A hoist measures its height by counting the teeth of a sprocket with a proximity switch. Please design the switch's holder.

Datum: the sprocket shaft's centre, 89.2 mm above a flat steel beam that runs toward the switch.
- The switch is M12 × 1 with a 75 mm barrel. It lies level in the sprocket's mid-plane, pointing at the shaft, with its face 60 mm from the centre. One lock nut comes with it.
- The drive chain runs above and below the switch. Stay within 35 mm of its axis there.
- The chain is 20 mm wide. Beside it, the beam's flat top is free from 17 to 62 mm off the mid-plane.
- Along the beam, a bearing pad ends 100 mm from the shaft's centre and another bracket begins at 193 mm.

The gap to the teeth is under 2 mm, so the holder must not shake. We build 30 a year.

The switch sits between two runs of chain, so nothing can rise straight from the beam beneath it. I stand the bracket beside the chain and reach in sideways with an ear.

It is one piece of 4 mm S235, laser-cut and folded once. The foot is 45 mm long and 40 mm wide, from 17 to 57 mm off the mid-plane, which clears the chain by 7 mm. It is welded to the beam. The upright is also 40 mm wide and rises 105 mm. The ear is 32 mm high, 16 mm either side of the switch's axis, well inside the 35 mm allowed.

The M12 × 1 thread is tapped straight into the ear. Four turns in 4 mm are enough to set the gap by screwing the switch in or out, and its one nut locks it from behind. The upright's face is meant to stand 111 mm from the shaft, between the pad and the next bracket.

CAD program (CadQuery, mm):

```python
"""Count bracket. Its face toward the shaft is x = 0, the sprocket's mid-plane y = 0 and the beam's top z = 0; the shaft's centre is at x = 111, z = 89.2. The foot stands beside the chain, from y = 17 to 57."""

import cadquery as cq

HEIGHT = 3600
PAD = (200, 60, 40)
PILLOW_H = 49.2
SHAFT_Z = HEIGHT + PAD[2] + PILLOW_H
COUNT_T = 4
COUNT_W = 40

high, start = SHAFT_Z - HEIGHT, 17
middle = start + COUNT_W / 2

folded = (
    cq.Workplane("XZ", origin=(0, start, 0))
    .polyline([
        (-45, 0),
        (0, 0),
        (0, high + 16),
        (-COUNT_T, high + 16),
        (-COUNT_T, COUNT_T),
        (-45, COUNT_T),
    ])
    .close()
    .extrude(-COUNT_W)
    .edges("|Y").edges(cq.selectors.NearestToPointSelector((0, middle, 0)))
    .fillet(2 * COUNT_T)
    .edges("|Y").edges(cq.selectors.NearestToPointSelector((-COUNT_T, middle, COUNT_T)))
    .fillet(COUNT_T)
)

arm = (
    cq.Workplane("XY", origin=(-COUNT_T, -16, high - 16))
    .box(COUNT_T, start + 16, 32, centered=False)
)

hole = cq.Workplane("YZ", origin=(0, 0, high)).circle(12 / 2).extrude(-COUNT_T)  # M12 x 1

result = folded.union(arm).cut(hole)
```
